- The handle of a drink tap: pressed down by a finger, it lifts the valve's stem.
- Datum: the stem's axis, at the bonnet's flat top.
- Bonnet: flat to 9.8 mm from the axis.
- Stem: 6 mm in diameter, top at +8.5 mm when shut. Each side has a notch 4.3 mm wide, centred at +3.6 mm, with a 1.8 mm web between the two. The notches open to the back, 3.5 mm lower.
- The stem rises 4 mm to a hard stop. A spring pulls it down with 10 N shut and 18 N open.
- When shut, the lever must not hold the stem up.
- Let go, it returns by itself. Tipped back, it must stay there and keep the valve open.
- Finger force at most 15 N; it must bear a 40 N push.
- 100,000 a year, handled with wet hands.

A lever that rocks on the bonnet needs no pivot pin, and one shape can both spring back and lock. Two cheeks, 8 mm apart, straddle the stem, and a 4 mm stub pin on each enters its notch. Their feet are 3 mm below the pins, which leaves 0.6 mm of play when shut.

The front of each cam is a 7.5 mm arc. After 53 degrees it touches 7.6 mm below the pins, for about 4 mm of lift, and 5.7 mm ahead of them, so the spring turns the lever back. Tipped the other way, it passes over the heels and stands on its flat back, about 7.2 mm from the pins.

The paddle reaches 37 mm forward. It is moulded in ABS with two slides that meet at the pins, then chrome plated. Without cam friction, 40 N at the tip bends the pin roots to 29 MPa. They have a 0.4 mm radius, and the strength needs a test.

The part in CadQuery (millimetres):

```python
"""Tap lever, from the foot of its cheeks on the stem's axis: 0.6 mm above the bonnet's flat top when shut. The front is -y."""

from math import cos, radians, sin, tan
import cadquery as cq

DRAFT = tan(radians(0.6))
STEM_D = 6
STEM_WEB = 1.8
PIN_D, PIN_Z, PIN_PLAY, PIN_ROOT, BOSS_D = 4, 3, 0.3, 0.4, 5.6  # low, so that the spring returns the paddle up to a friction of 0.68
BOSS_X = STEM_D / 2 + PIN_ROOT
LEVER_W, CHEEK_GAP, WINDOW_H, GUSSET_T = 15.4, 8, 10, 1.6
CHEEK = [(8, 11, 3), (2.6, 16.8, 1), (-11, 11, 1.5), (-11, 0, 7.5), (7, 0, 0.9)]
CHEEK_EDGE, CHEEK_RIM, CHEEK_HOLLOW = 0.7, 1.4, 0.7
DIMPLE_Z, DIMPLE_R, DIMPLE_DEPTH = 7.5, 12, 0.5
GUSSET = [(2.3, 17.2), (-2.5, 20.6), (-9, 22.8), (-18, 23.4), (-5, 12.5), (2.8, 15.5)]
PADDLE = [(6, WINDOW_H, 90, 14.6, 3.6), (4.8, 13.5, 53, 14.6, 3.8), (1.6, 17.4, 40, 14.6, 3.6),  # y, z, slope, width, thickness
          (-2.5, 20.5, 27, 14.4, 3.2), (-9, 22.8, 10, 14, 3.3), (-16.5, 23.6, 3, 14.5, 3.6), (-24, 24, 5, 18, 3.8),
          (-29, 24.6, 15, 19, 3.8), (-33.5, 26.2, 31, 15.5, 3.5), (-36.2, 28.2, 45, 9, 2.6), (-37, 29.1, 48, 3, 1.4)]
PAD_R, PAD_H = 2.8, 0.3  # the round ejector pad under the paddle


def outline(*corners):
    """A polygon's wire; a corner's third number is its radius."""
    wire = cq.Wire.makePolygon([cq.Vector(*c[:2]) for c in corners], close=True)
    for u, v, radius in (c for c in corners if len(c) == 3):
        corner = cq.selectors.NearestToPointSelector((u, v, 0)).filter(wire.Vertices())
        wire = wire.fillet2D(radius, corner)
    return wire


def cheek_gap(back):
    """The room between the cheeks, drafted to the front, or to the back below the paddle's root."""
    way, near, top = (1, 0, WINDOW_H) if back else (-1, 12, 30)
    side = [(CHEEK_GAP / 2 + way * y * DRAFT, y) for y in (near, way * 60)]
    return (
        cq.Workplane("XY", origin=(0, 0, top))
        .polyline(side + [(-x, y) for x, y in reversed(side)])
        .close()
        .extrude(-(top + 5))
    )


tip, root = (STEM_WEB + PIN_PLAY) / 2, CHEEK_GAP / 2 + 1

# the cam
cheek = outline(*CHEEK)
lever = (
    cq.Workplane("YZ")
    .placeSketch(cq.Sketch().face(cheek))
    .extrude(LEVER_W / 2)
    .faces(">X")
    .edges()
    .fillet(CHEEK_EDGE)
)

rim = cheek.offset2D(-CHEEK_RIM, "intersection")[0]
floor = rim.offset2D(-CHEEK_HOLLOW * tan(radians(20)), "intersection")[0]
hollow = cq.Solid.makeLoft([rim, floor.moved(cq.Location(cq.Vector(0, 0, -CHEEK_HOLLOW)))])
cheek_side = cq.Plane(origin=(LEVER_W / 2, 0, 0), xDir=(0, 1, 0), normal=(1, 0, 0))
lever = lever.cut(cq.Workplane(obj=hollow.moved(cheek_side.location)))

dimple_x = LEVER_W / 2 - CHEEK_HOLLOW - DIMPLE_DEPTH + DIMPLE_R
lever = lever.cut(cq.Workplane("XY", origin=(dimple_x, 0, DIMPLE_Z)).sphere(DIMPLE_R))

gusset = cq.Workplane("YZ").polyline(GUSSET).close().extrude(CHEEK_GAP / 2 + GUSSET_T)
lever = lever.union(gusset).cut(cheek_gap(False)).cut(cheek_gap(True))

# the pin that lifts the stem, on its boss
pin_profile = outline(
    (tip, 0), (tip, PIN_D / 2, 0.2), (BOSS_X, PIN_D / 2, PIN_ROOT), (BOSS_X, BOSS_D / 2), (root, BOSS_D / 2), (root, 0)
)
pin = (
    cq.Workplane("XY", origin=(0, 0, PIN_Z))
    .placeSketch(cq.Sketch().face(pin_profile))
    .revolve(360, (0, 0, 0), (1, 0, 0))
)
lever = lever.union(pin).mirror("YZ", union=True)

sections = [
    cq.Wire.makeEllipse(
        width / 2,
        thickness / 2,
        cq.Vector(0, y, z),
        cq.Vector(0, -cos(radians(slope)), sin(radians(slope))),
        cq.Vector(1, 0, 0),
    )
    for y, z, slope, width, thickness in PADDLE
]
lever = lever.union(cq.Workplane(obj=cq.Solid.makeLoft(sections)))

y, z, slope, _, thickness = PADDLE[2]
pad = (
    cq.Workplane(cq.Plane(origin=(0, y, z), xDir=(1, 0, 0), normal=(0, -sin(radians(slope)), -cos(radians(slope)))))
    .circle(PAD_R)
    .extrude(thickness / 2 + PAD_H, taper=30)
)

result = lever.union(pad)
```
